This chassis of a powered hand prosthesis, 1,000 a year, carries 300 N from four fingers to the wrist, or 50 N on one fingertip or the thumb pad. From the wrist joint's centre (X to the fingertips, Y to the little finger, Z out of the palm, mm), finger drives and bases with 5.6 wide feet point at knuckles X/Y/turn 87.5/-28.2/-4.2°, 89/-8.4/0°, 85.7/11.5/4.3° and 81.6/30.4/7.2°, soles at Z -11.3 for the first and -12.8 for the rest, M2 screws 28, 16, 8.4 and 4.1 behind each knuckle. The drives' 12 mm motors have their axes 6.3 above the soles and end 75 behind the knuckles. The wrist flange meets it at X 3 (M2.5 at Y ±15, Z ±3), a 6 mm thumb shaft lies along X at Y -18, Z 12, with a 3 mm detent ball and its spring below it at Z 4, a circuit board at Z -15.6 (M2 at 61.6/-17.5, 56.8/18.2, 30/15.6, 9.2/14), the palm shell at Z 1.5 on the first three, a knuckle plate on M1.6 at 77/-35.2/-5.4, 77/1/-7.7 and 71/36.8/-5.4, and the back shell's screws at 61/-33.7 and 30/32.3.

The interfaces lie at many heights and angles, but only a few need accuracy. I cast the frame in A356 by the lost-wax process and machine the finger seats, the wrist faces and the thumb lug. From solid, most of the block would become chips.

A 2.2 mm plate ties everything together. Alone it would bend under a fingertip load, so two 1.8 mm ribs rise between the drives to Z 0.5, 13.3 mm above the plate, and dip under the knuckle plate. A lower third rib runs in the middle.

Each foot stands between two rails, 1.5 mm wide and 0.7 mm high, with 0.03 mm of play a side. They set the finger's direction, but not its place along them. The two countersunk screws under each drive set that, and the base, pushed up to the drive, is only clamped by its screws. The thumb shaft sits in a 9 mm long lug with 2.5 mm of metal beside the bore. Pillars of 4.2 mm carry board, palm shell and knuckle plate, and three of them serve board and shell from opposite ends.

The part in build123d (millimetres):

```python
"""Frame."""

import math
from collections import namedtuple
from build123d import *

PLAY = 0.1
FACING = 0.5
PITCH = {1.6: 0.35, 2: 0.4, 2.5: 0.45, 3: 0.5, 4: 0.7}
COUNTERSINK = {1.6: 3.6, 2: 4.4}  # ISO 15065, in which an ISO 7046 head lies flush
FLANGE_TOP = 3
FLANGE_SCREWS = [(side * 15, z) for side in (-1, 1) for z in (-3, 3)]  # Y, Z
PLATE_WALL = 1.4
BUTTON_AT = (68, 0.5)
BACK_BOSSES = [(61, -33.7), (30, 32.3)]
PLATE_SCREWS, WEB_SCREW = [(77, -35.2, -4), (77, 1, -6.3), (71, 36.8, -4)], (83.6, 1.6)
FRAME_Z, FRAME_REAR, BOARD_Z, PILLAR_D, PILLAR_TOP = (-15, -12.8), (33, 33, 25), -15.6, 4.2, 1.5
PILLARS, TAIL_SCREW = [(61.6, -17.5), (56.8, 18.2), (30, 15.6)], (9.2, 14)
BOARD_SCREWS = [*PILLARS, TAIL_SCREW]
FRAME_RIBS = [((8, -15.6), PILLARS[0], [(8, 0.5), (63, 0.5), (69.3, -7.1), (79.5, -7.1), (79.6, -9.7), (85, -9.7)]),
              ((8, 14), PILLARS[1], [(8, 0.5), (59, 0.5), (64.6, -7.1), (75.5, -7.1), (75.6, -9.7), (80.5, -9.7)]),
              ((34, -0.5), PLATE_SCREWS[1][:2], [(34, -11), (47, -6), (66, -6), (68.6, -8.2), (77, -8.2)])]
FRAME_RIB_T, RAIL_W, RAIL_H, RAIL_START = 1.8, 1.5, 0.7, 14.5  # two rails locate the feet of each housing and base
FRAME_WINDOW, FRAME_WINDOW_R = (-46.5, -37), 3.2  # under the middle and the ring finger's motor mounts
BEAMS = (-15.6, 14)
BEAM_W = 6
BEAM_END = 7
SWITCH_BACKER = 4.2
Finger = namedtuple("Finger", "name knuckle fan length")
MEDIUM, LONG, SHORT = 35.5, 41.5, 31  # knuckle to middle joint
FINGERS = [Finger("index", (87.5, -28.2, -8), -4.2, MEDIUM), Finger("middle", (89, -8.4, -9.5), 0, LONG),
           Finger("ring", (85.7, 11.5, -9.5), 4.3, MEDIUM), Finger("little", (81.6, 30.4, -9.5), 7.2, SHORT)]
DRIVE_AT = (-41, 3)  # in a finger's frame
PILOT_PLAY = 0.03
BLOCK_R = 6.3
FOOT_W = 5.6
HOUSING_SCREWS = (13, 25)
BASE_SCREWS = (-8.4, -4.1)
SWING_AT = (-18, 12)
LUG_X, LUG_R, LUG_LEDGE = (7.5, 16.5), 5.5, 1  # the ledge lies under the flat of the shaft's head
LUG_STEP_Z, LUG_STEPS = 1.5, [(11.5, -17.3), (13, -13.6)]  # X, Y of the corners where it clears the index and the middle motor
SWING_SHAFT = 6
SWING_HEAD_FLAT = 4
SHIM_T = 0.5
HUB_X = LUG_X[1] + SHIM_T
DETENT_R = 8
DETENT_BALL = 3
DETENT_DEPTH = 6.3
X = Vector(1, 0, 0)
Z = Vector(0, 0, 1)


def sin(angle):
    return math.sin(math.radians(angle))


def facing(at, way):
    """A place whose z points this way."""
    return Plane(at, z_dir=way).location


def outline(points, plane=Plane.XY):
    """A polygon; a third number rounds that corner."""
    with BuildSketch(plane) as sketch:
        corners = [p[:2] for p in points]
        turn = sum(a[0] * b[1] - a[1] * b[0] for a, b in zip(corners, corners[1:] + corners[:1]))
        Polygon(*(corners if turn > 0 else corners[::-1]), align=None)
        for p in points:
            if len(p) > 2:
                fillet(sketch.vertices().sort_by_distance((*p[:2], 0))[0], p[2])
    return sketch.sketch


def bar(*eyes, plane=Plane.XZ):
    """Circles (x, z, radius), each joined to the next by their tangents."""
    with BuildSketch(plane) as sketch:
        for (*a, ra), (*b, rb) in zip(eyes, eyes[1:]):
            a, b = Vector(*a), Vector(*b)
            way = (b - a).normalized()
            spread = math.degrees(math.acos((ra - rb) / (b - a).length))
            left, right = way.rotate(Axis.Z, spread), way.rotate(Axis.Z, -spread)
            with BuildLine():
                ThreePointArc(a + left * ra, a - way * ra, a + right * ra)
                Line(a + right * ra, b + right * rb)
                ThreePointArc(b + right * rb, b + way * rb, b + left * rb)
                Line(b + left * rb, a + left * ra)
            make_face()
    return sketch.sketch


def prism(sketch, way, start, end):
    """A sketch on a main plane, drawn out between two stations."""
    with BuildPart() as part:
        extrude(sketch.moved(Location(way * start)), end - start, dir=way)
    return part.part


def block(xs, ys, zs):
    return Solid.make_box(xs[1] - xs[0], ys[1] - ys[0], zs[1] - zs[0], Plane((xs[0], ys[0], zs[0])))


def rod(at, way, d, length, draft=0):
    if draft:
        return Solid.make_cone(d / 2, d / 2 + length * sin(draft), length, Plane(at, z_dir=way))
    return Solid.make_cylinder(d / 2, length, Plane(at, z_dir=way))


def turned(profile):
    """A piece that is all round, from its half section (radius, z)."""
    with BuildPart() as part:
        revolve(outline(profile, Plane.XZ), Axis.Z)
    return part.part


Bore = namedtuple("Bore", "at along d depth kind sink beyond", defaults=("drill", 0, 1))  # kind: drill, ream or tap; beyond: tap drill under the thread


def drill(bores):
    """Cuts holes, with their drill points and countersinks, in the piece that is being built."""
    for b in bores:
        core, deep = ((b.d - PITCH[b.d]) / 2, b.depth + b.beyond) if b.kind == "tap" else (b.d / 2, b.depth)
        mouth = [(b.sink / 2, -0.3), (b.sink / 2, 0), (b.d / 2, (b.sink - b.d) / 2)] if b.sink else [(b.d / 2, -0.3)]
        thread = [(b.d / 2, b.depth), (core, b.depth)] if b.kind == "tap" else []
        add(turned([(0, -0.3), *mouth, *thread, (core, deep), (0, deep + 0.6 * core)]).moved(facing(b.at, b.along)), mode=Mode.SUBTRACT)


def finger_frame(finger):
    return Pos(*finger.knuckle) * Rot(0, 0, finger.fan)


def on_finger(finger, x, y=0, z=0):
    return (finger_frame(finger) * Pos(x, y, z)).position


SEAT_Z = DRIVE_AT[1] - BLOCK_R  # where housing and base stand on the frame, in a finger's frame
FRAME_T = FRAME_Z[1] - FRAME_Z[0]
DRIVE_SCREWS = [DRIVE_AT[0] + x for x in HOUSING_SCREWS]
SEAT_X, SEAT_W = (DRIVE_AT[0], -2), FOOT_W + 0.06
END_BLOCK_X, END_BLOCK_Y, END_BLOCK_Z = 11, (10.5, 17), (-10, 6)
LITTLE_ROOM, RING_ROOM = [(17, -3.2), (16.1, -5.4), (16.1, -16), (18, -16), (18, -3.2)], (9.6, 11.2)  # the end block clears two encoders
TIE_Z = (-0.7, 1.3)
TIE_BAR = ((END_BLOCK_X, 15.2), (-11.3, -10), TIE_Z)  # for the thumb motor's lead
TIE_BRIDGE = ((3.6, 5.6), (-END_BLOCK_Y[0], END_BLOCK_Y[0]), TIE_Z)  # for the wrist harness


def frame_holes():
    holes = [Bore(on_finger(f, x, 0, SEAT_Z - FRAME_T), Z, 2.2, FRAME_T + 0.2, sink=COUNTERSINK[2]) for f in FINGERS for x in DRIVE_SCREWS]
    holes += [Bore(on_finger(f, x, 0, SEAT_Z - FRAME_T), Z, 2.4, FRAME_T + 0.2) for f in FINGERS for x in BASE_SCREWS]  # the base slides up to its housing
    holes += [Bore((*p, PILLAR_TOP), -Z, 2, 4.6, "tap") for p in PILLARS] + [Bore((*p, BOARD_Z), Z, 2, 4, "tap") for p in BOARD_SCREWS]
    holes += [Bore((x, y, z - PLATE_WALL), -Z, 1.6, 4.3, "tap") for x, y, z in PLATE_SCREWS]
    holes += [Bore((*p, FRAME_Z[1]), -Z, 2.4, FRAME_T + 0.2) for p in BACK_BOSSES]
    holes += [Bore((FLANGE_TOP, y, z), X, 2.5, 5.8, "tap") for y, z in FLANGE_SCREWS]
    return holes + [Bore((LUG_X[1], SWING_AT[0], SWING_AT[1] - DETENT_R), -X, DETENT_BALL + 0.1, DETENT_DEPTH)]


def knuckle_line(x, half=5):
    """A line across the hand that passes each knuckle pin at this distance."""
    return [tuple(on_finger(f, x, y))[:2] for f in FINGERS for y in (-half, half)]


def lug_steps():
    (index_x, index_y), (middle_x, middle_y) = LUG_STEPS
    return [block((index_x, HUB_X), (-30, index_y), (END_BLOCK_Z[0], LUG_STEP_Z)), block((middle_x, HUB_X + 0.5), (middle_y, -12), (BOARD_Z, LUG_STEP_Z))]


cast = False

front = knuckle_line(-1.5, 6.5)
notch = [(WEB_SCREW[0] - 3, WEB_SCREW[1] - 3.2, 2), (WEB_SCREW[0] - 3, WEB_SCREW[1] + 3.2, 2)]
beams = [(y - BEAM_W / 2, y + BEAM_W / 2) for y in BEAMS]
rear = [p for k, (y0, y1) in enumerate(beams) for p in ((FRAME_REAR[k], y0, 2), (BEAM_END, y0), (BEAM_END, y1), (FRAME_REAR[k + 1], y1, 2))][::-1]
with BuildPart() as frame:
    add(prism(outline([(FRAME_REAR[0] + 1, -29, 2), (55, -36.5), (78.5, -37.6, 2), *front[:4], *notch, *front[4:], (74, 39.2, 1), (68, 39.2), (60, 36.5), (FRAME_REAR[2] + 1, 34.6, 2), *rear]), Z, *FRAME_Z))
    lug_y, lug_z = SWING_AT
    add(prism(outline([(lug_y - LUG_R, END_BLOCK_Z[0]), (lug_y + LUG_R, END_BLOCK_Z[0]), (lug_y + LUG_R, lug_z + LUG_R, LUG_R - 0.5), (lug_y - LUG_R, lug_z + LUG_R, LUG_R - 0.5)], Plane.YZ), X, LUG_X[0] - LUG_LEDGE, LUG_X[1] + FACING))
    for start, ahead, top in FRAME_RIBS:
        along = (Vector(ahead) - Vector(start)).normalized()
        edge = [((x - start[0]) / along.X, z) for x, z in top]
        extrude(outline([(0, FRAME_Z[1]), *edge, (edge[-1][0], FRAME_Z[1])], Plane(Vector(start), along, along.cross(Z))), FRAME_RIB_T / 2, both=True)
    for side, beam, end in zip((-1, 1), beams, (LUG_X[1] + FACING, END_BLOCK_X)):  # blocks for the wrist flange, on feet
        add(block((FLANGE_TOP - FACING * cast, END_BLOCK_X), sorted(side * y for y in END_BLOCK_Y), END_BLOCK_Z))
        add(block((BEAM_END, end), beam, (FRAME_Z[1], END_BLOCK_Z[0])))
    add([*lug_steps(), prism(outline(LITTLE_ROOM, Plane.YZ), X, 0, END_BLOCK_X + 1), block((RING_ROOM[0], END_BLOCK_X), (0, RING_ROOM[1]), (FRAME_Z[1], END_BLOCK_Z[1]))], mode=Mode.SUBTRACT)
    add(block((0, LUG_X[0]), (-30, lug_y - SWING_HEAD_FLAT), (END_BLOCK_Z[0], lug_z + LUG_R)), mode=Mode.SUBTRACT)
    add([block(*TIE_BAR), block(*TIE_BRIDGE)])
    for x, y in PILLARS:
        add(rod((x, y, BOARD_Z), Z, PILLAR_D, PILLAR_TOP - BOARD_Z))
    for x, y, z in PLATE_SCREWS:
        add(rod((x, y, FRAME_Z[1]), Z, PILLAR_D, z - PLATE_WALL - FRAME_Z[1]))
    add([rod((*BUTTON_AT, BOARD_Z), Z, SWITCH_BACKER, 1), rod((*TAIL_SCREW, BOARD_Z), Z, PILLAR_D, 1)])
    for f in FINGERS:
        seat, rails = (-SEAT_W / 2, SEAT_W / 2), (-SEAT_W / 2 - RAIL_W, SEAT_W / 2 + RAIL_W)
        if on_finger(f, 0, 0, SEAT_Z).Z > FRAME_Z[1] + PLAY:  # the index finger stands higher
            add(block(SEAT_X, rails, (SEAT_Z - FRAME_T, SEAT_Z)).moved(finger_frame(f)))
            add(prism(bar((DRIVE_SCREWS[0], 0, 2.9), (BASE_SCREWS[-1] + 2, 0, 2.9), plane=Plane.XY), Z, SEAT_Z - 6, SEAT_Z - FRAME_T).moved(finger_frame(f)), mode=Mode.SUBTRACT)
        add(block((SEAT_X[0] + RAIL_START, SEAT_X[1]), rails, (SEAT_Z, SEAT_Z + RAIL_H)).moved(finger_frame(f)))
        add(block(SEAT_X, seat, (SEAT_Z, SEAT_Z + RAIL_H)).moved(finger_frame(f)), mode=Mode.ADD if cast else Mode.SUBTRACT)
    for f in FINGERS[1:3]:
        add(prism(bar(*((x, 0, FRAME_WINDOW_R) for x in FRAME_WINDOW), plane=Plane.XY), Z, -10, 0).moved(finger_frame(f)), mode=Mode.SUBTRACT)
    if not cast:
        add(block((LUG_X[1], LUG_X[1] + FACING), (lug_y - LUG_R, lug_y + LUG_R), (LUG_STEP_Z, lug_z + LUG_R)), mode=Mode.SUBTRACT)
        add(block((0, LUG_X[0]), (lug_y - LUG_R, lug_y + LUG_R), (lug_z - SWING_HEAD_FLAT - PILOT_PLAY, lug_z + LUG_R)), mode=Mode.SUBTRACT)
        add(rod((0, *SWING_AT), X, SWING_SHAFT, HUB_X), mode=Mode.SUBTRACT)
        drill(frame_holes())

result = frame.part
```
